- Houses motor, gear and brake of a robot's first wrist joint, at the forearm's end.
- Datum: z along the joint axis, output to cap; the forearm axis, x, crosses it at z 0.
- Gear: 70 mm body, held with a 2.5 mm seal plate against z −18 by eight M3 on 64 mm, every 45° from 22.5°; 3 mm dowel on the same circle at 180°. Wear ring, 75 mm outside, at z −46: 69.4 mm spigot, 1.5 mm O-ring.
- Stator: 50 mm, z −12.5 to 1.5, leads toward x. Rear bearing: 26 mm, z 6.5 to 11.5.
- Brake plate at z 18, radius 29.5: M3 at 42, 105, 255, 318°; 3 mm dowels at 87, 273°. Brake arms sweep radius 23.5 below it; leads must stay clear.
- Cap: M3 posts from z 9, radius 30, at 60, 180, 300°. Its rim crosses the axis at z 22.5 and rises 23° toward x.
- Forearm tube ends at x 47: 65 H7 bore, 8.2 mm deep, six radial M3 x 10 at x 49.9, every 60°, the first 30° from z.
- 28 N m at the joint, 70 N m bending at x 47. IP54. 5,000 yearly.

Motor, gear and bearing must share one axis, inside a shell that also opens sideways for the leads. I cast it in A356, heat treated to T6. The hollow widens from 52 mm at the port's mouth to 62 mm behind it, where no steel core could be drawn out, so the die takes a sand core. The wall on the cap side is 3 mm.

All seats on the joint axis are bored from the output side in one chucking: 71.7 mm for the O-ring, then 70, 50 and 26 mm. An open slot lets the stator's leads out toward the port.

The slanted rim passes just above the 74 mm port and falls away opposite, which opens the board side to hands. A cast fence, 3 mm thick, stands 2 mm outside the brake arms and keeps the leads off them.

The port ends in a 64.96 mm spigot with a 6.5 mm wall. That gives the radial M3 screws about 6 mm of thread, and sees about 4 MPa at 70 N m.

The part in CadQuery (millimetres):

```python
"""Wrist 1 housing."""

import math
import cadquery as cq

r, end, rim, slant, blend = 37.5, -46, 22.5, 23, 8
post_r, post_angles, post_top, post = 30, (60, 180, 300), 49, 40
wall, floor, cup_r, deck, deck_t, hub_r, room_from, room_r = 3, -5.5, 28.5, 10, 3.5, 16.5, 19.5, 31  # casting
boss_r, boss_angles, dowel_angles, boss_reach, lead_d = 29.5, (42, 105, 255, 318), (87, 273), 6, 8
gear_d, gear_circle, bolts, bolt = 70, 64, 8, 3
brim_t, shoulder = 2.5, -18
stator_d, stack = 50, (-12.5, 1.5)
bearing, bearing_z = (17, 26, 5), 6.5
plate_z, board_dowel = 18, (3, 20)
PORT_STEP, STOCK, EYE_STEP = 0.5, 1.5, 1.1  # EYE_STEP: the rear bearing's shoulder, in which the brake's wave spring turns
FIT = 0.04
DOWEL_PRESS = 0.02
BOND = 0.06
LEAD_IN = 0.5
POST_SEAT = 7
BOSS_D = 8
FENCE_T = 3
GEAR_DOWEL = (3, 10)
WEAR_PLAY = 0.3
CORD_GROOVE = (1.15, 2.1)
join_d, join_length, join_seat = 65, 8.2, 5.8
grey = 47  # where the port's spigot starts
port_core_r = 26
PITCH = {3: 0.5}
PORT = cq.Plane((0, 0, 0), (0, 0, 1), (1, 0, 0))
ON = (True, True, False)

hub_top = bearing_z + bearing[2] + 1.5
post_seat_z = post_top - post


def tan(angle):
    return math.tan(math.radians(angle))


def polar(r, angle):
    return r * math.cos(math.radians(angle)), r * math.sin(math.radians(angle))


def spread(count):
    return [360 * (k + 0.5) / count for k in range(count)]


def circle(tool, r, angles, z):
    """Copies of a tool on a bolt circle."""
    return cq.Workplane("XY").newObject([tool.translate((*polar(r, a), z)).val() for a in angles])


def outline(corners):
    """A closed outline as steps (x, y, radius of the arc that leads there, + to the left). A corner's third number is its radius, or if negative its chamfer."""
    steps = []
    for before, corner, after in zip(corners[-1:] + corners[:-1], corners, corners[1:] + corners[:1]):
        at, size = cq.Vector(*corner[:2]), corner[2] if len(corner) > 2 else 0
        if not size:
            steps.append((at.x, at.y, 0))
            continue
        back, on = ((cq.Vector(*p[:2]) - at).normalized() for p in (before, after))
        leg = -size if size < 0 else size / math.tan(back.getAngle(on) / 2)
        a, b = at + back * leg, at + on * leg
        steps += [(a.x, a.y, 0), (b.x, b.y, math.copysign(size, on.cross(back).z) if size > 0 else 0)]
    return steps


def turned(corners, angle=360):
    steps = outline(corners)
    profile = cq.Workplane("XZ").moveTo(*steps[0][:2])
    for x, y, arc in steps[1:]:
        profile = profile.radiusArc((x, y), -arc) if arc else profile.lineTo(x, y)
    return profile.close().revolve(angle, (0, 0, 0), (0, 1, 0))


def point_length(d):
    return d / 2 / tan(70)


def tap_drill_depth(d, depth):
    """To the drill's point."""
    return depth + 2 * PITCH[d] + point_length(d - PITCH[d])


def tapped(d, depth):
    core, tip = d - PITCH[d], tap_drill_depth(d, depth)
    return turned([(0, 0), (d / 2, 0), (d / 2, -depth), (core / 2, -depth), (core / 2, point_length(core) - tip), (0, -tip)])


def drilled(d, depth):
    return turned([(0, 0), (d / 2, 0), (d / 2, -depth), (0, -depth - point_length(d))])


def upward(tool):
    return tool.rotate((0, 0, 0), (1, 0, 0), 180)


def housing_skin():
    """Barrel and side port, blended, before their ends are cut."""
    return (
        cq.Workplane("XY").cylinder(4 * r, r).rotate((0, 0, 0), (0, 0, 1), 180)
        .union(cq.Workplane(PORT).cylinder(100, r - PORT_STEP, centered=ON))
        .edges().filter(lambda e: e.geomType() not in ("LINE", "CIRCLE"))
        .fillet(blend)
    )


def housing_room():
    """The hollow as cast, open at the output, the cap and the port"""
    inside, eye = r - wall, bearing[1] / 2 - EYE_STEP - STOCK
    room = (
        cq.Workplane(PORT).workplane(offset=room_from)
        .cylinder(grey - wall - room_from, room_r, centered=ON)
        .faces(">X").edges().fillet(2)
    )
    room = room.union(
        cq.Workplane(PORT).workplane(offset=room_from + 1)
        .cylinder(grey + 20 - room_from, port_core_r, centered=ON)
    )
    room = room.union(
        cq.Workplane("XY", origin=(0, 0, deck))
        .cylinder(80, inside, centered=ON)
        .rotate((0, 0, 0), (0, 0, 1), 180)
    )
    room = room.cut(turned([
        (0, -80), (r, -80), (r, floor, 1.5), (cup_r, floor, 2), (cup_r, deck), (hub_r, deck, 1.5),
        (hub_r, hub_top), (0, hub_top)]))
    boss = (
        cq.Workplane("XY", origin=(boss_r + boss_reach / 2, 0, floor - 1))
        .slot2D(boss_reach + BOSS_D, BOSS_D)
        .extrude(plate_z - floor + 2)
    )
    for angle in boss_angles + dowel_angles:
        room = room.cut(boss.rotate((0, 0, 0), (0, 0, 1), angle))
    # a fence from boss to boss keeps the leads off the brake star
    face, top = cup_r - FENCE_T, plate_z - 1
    fence = turned([
        (face - 2, deck - 1), (cup_r, deck - 1), (cup_r, top, 1), (face, top, 1), (face, deck, 1.5), (face - 2, deck)],
        2 * boss_angles[0])
    room = room.cut(fence.rotate((0, 0, 0), (0, 0, 1), boss_angles[-1]))
    gear, motor, under = gear_d / 2 - STOCK, stator_d / 2 - STOCK, deck - deck_t
    return room.union(turned([
        (0, end - 10), (gear, end - 10), (gear, shoulder - STOCK, 2), (motor, shoulder - STOCK), (motor, under, 1.5),
        (eye, under), (eye, plate_z), (0, plate_z)]))


def housing_bores():
    """Seats of O-ring, gear, stator and rear bearing, bored in one chucking"""
    gear, motor, seat, top = gear_d / 2, stator_d / 2, (bearing[1] + BOND / 2) / 2, bearing_z + bearing[2]
    mouth, step = gear - WEAR_PLAY + CORD_GROOVE[0], end + CORD_GROOVE[1]
    return turned([
        (0, end), (mouth + 0.3, end), (mouth, end + LEAD_IN), (mouth, step), (gear, step, -0.3), (gear, shoulder),
        (motor, shoulder, -LEAD_IN), (motor, stack[1]), (seat + LEAD_IN, stack[1]), (seat + LEAD_IN, deck - deck_t),
        (seat, deck - deck_t + LEAD_IN), (seat, top), (seat - EYE_STEP, top), (seat - EYE_STEP, hub_top + 1), (0, hub_top + 1)])


# barrel and port between the output, the slanted rim and the spigot's root
side = (
    cq.Workplane("XZ")
    .polyline([(-50, end), (grey, end), (grey, rim + grey * tan(slant)), (-50, rim - 50 * tan(slant))])
    .close()
    .extrude(2 * r, both=True)
)
body = housing_skin().intersect(side).cut(housing_room()).cut(housing_bores())

spigot = (
    cq.Workplane(PORT).workplane(offset=grey)
    .circle((join_d - FIT) / 2).extrude(join_length)
    .faces(">X").edges().chamfer(LEAD_IN)
    .faces(">X").workplane().hole(2 * port_core_r)
)
spigot_hole = cq.Workplane("XY").center(grey + join_seat / 2, 0).circle(1.5).extrude(40, both=True)
for angle in (30, 90, 150):
    spigot = spigot.cut(spigot_hole.rotate((0, 0, 0), (1, 0, 0), angle))
body = body.union(spigot)

body = body.cut(circle(upward(tapped(bolt, 2.5 * bolt)), gear_circle / 2, spread(bolts), shoulder))
gear_dowel_depth = GEAR_DOWEL[1] - 2 * brim_t + 0.5
body = body.cut(circle(upward(drilled(GEAR_DOWEL[0] - DOWEL_PRESS, gear_dowel_depth + 1)), gear_circle / 2, [180], shoulder))

# seat of the rear plate
body = body.cut(cq.Workplane("XY", origin=(0, 0, plate_z)).circle(r - wall - 0.2).extrude(2))
body = body.cut(circle(tapped(3, 7), boss_r, boss_angles, plate_z))
body = body.cut(circle(tapped(3, 7), post_r, post_angles, post_seat_z))
body = body.cut(circle(drilled(board_dowel[0] - DOWEL_PRESS, 7), boss_r, dowel_angles, plate_z))
body = body.cut(circle(cq.Workplane("XY").circle(POST_SEAT / 2).extrude(2), post_r, post_angles, post_seat_z))

# open slot for the motor's leads and key
lead_r = (stator_d / 2 + cup_r) / 2
body = body.cut(
    cq.Workplane("XY", origin=(lead_r - 3, 0, shoulder))
    .slot2D(6 + lead_d, lead_d)
    .extrude(deck - deck_t - 0.5 - shoulder)
)

result = body
```
